The wrist of a prosthetic hand turns 90 degrees each way and then has to stop, or its motor leads are twisted off. Your part is the stop that travels with the hand.

Datum is the underside of the aluminium wrist plate. At 16.5 mm from the wrist's axis the plate has a drilled seat, 4.5 mm in diameter and 3 mm deep to the start of its 118-degree drill point. An M2.5 brass screw comes down through it, held by a nut above, and ends 1.5 mm below the datum. Directly under the plate turns an acetal socket with a curved groove on the same radius, 4.8 mm wide and 2.3 mm deep, with round ends. The centres of those ends lie 89.4 degrees to each side of the middle position. The stop must take 6 N m in either direction. One per hand, 1,000 hands a year.

At 16.5 mm radius, 6 N m becomes 364 N on the end of the groove. The screw alone would press on the acetal with 364 / (2.5 × 1.5) = 97 MPa and dig in. A peg of 4.47 mm, standing 2 mm into the groove with a 0.2 mm chamfer, brings this down to about 45 MPa. It clears the groove's floor by 0.3 mm.

The same diameter slips into the 4.5 mm seat, so the plate takes the side load and the screw only pulls. The peg's upper end is a cone that matches the drill point. The seat then needs no flat-bottomed cutter, and the screw draws the peg up tight.

It is turned from 303 stainless bar, which cuts freely and doesn't rust unseen in the wrist. The M2.5 thread runs right through, so it can be tapped on the bar before parting off.

The model, in build123d:

```python
"""Stop peg."""

from collections import namedtuple
from math import asin, atan2, cos, degrees, hypot, radians, sin, tan
from build123d import *

Eye = namedtuple("Eye", "centre r")  # a round end that an outline wraps


def polar(r, angle, about=(0, 0)):
    return about[0] + r * cos(radians(angle)), about[1] + r * sin(radians(angle))


def bearing(a, b):
    return degrees(atan2(b[1] - a[1], b[0] - a[0]))


def distance(a, b):
    return hypot(b[0] - a[0], b[1] - a[1])


SLIP = 0.03  # off the shaft of a fit that is pushed together
STOP_D = 2.5
PEG_D = 4.5
PEG_OUT = 2
PEG_IN = 3


def outline(nodes):
    """A face, anticlockwise through corners (x, y), rounded corners (x, y, r) and eyes."""
    rounds = [n if isinstance(n, Eye) else Eye(n[:2], 0) for n in nodes]
    sides = []
    for a, b in zip(rounds, rounds[1:] + rounds[:1]):
        way = bearing(a.centre, b.centre) + degrees(asin((a.r - b.r) / distance(a.centre, b.centre)))
        sides.append([polar(a.r, way - 90, a.centre), polar(b.r, way - 90, b.centre), way])
    arcs = []
    for node, before, after in zip(nodes, sides[-1:] + sides[:-1], sides):
        if not isinstance(node, Eye) and len(node) == 3:
            back = node[2] * abs(tan(radians(after[2] - before[2]) / 2))
            before[1], after[0] = polar(-back, before[2], node), polar(back, after[2], node)
        if isinstance(node, Eye) or len(node) == 3:
            arcs.append((before[1], after[0], polar(1, before[2])))
    with BuildSketch(mode=Mode.PRIVATE) as sketch:
        with BuildLine():
            for start, end, _ in sides:
                Line(start, end)
            for start, end, tangent in arcs:
                TangentArc(start, end, tangent=tangent)
        make_face()
    face = sketch.face()
    return face if face.normal_at().Z > 0 else -face


def chamfered(corners):
    """The points of a half section (r, z), in which (r, z, c) is a corner broken by c."""
    points = []
    for before, corner, after in zip(corners[-1:] + corners[:-1], corners, corners[1:] + corners[:1]):
        points += [polar(corner[2], bearing(corner, n), corner) for n in (before, after)] if len(corner) == 3 else [corner]
    return points


def half_section(corners):
    return Plane.XZ * outline(chamfered(corners))


def drill_point(r):
    """The height of the peg's seat, which ends in a drill's point, at that radius."""
    return PEG_IN + (PEG_D / 2 - r) / tan(radians(59))


PEG_R = (PEG_D - SLIP) / 2
PEG_SECTION = [(STOP_D / 2, -PEG_OUT), (PEG_R, -PEG_OUT, 0.2), (PEG_R, drill_point(PEG_R)), (STOP_D / 2, drill_point(STOP_D / 2))]
section = PEG_SECTION

with BuildPart() as part:
    revolve(half_section(section))

result = part.part
```
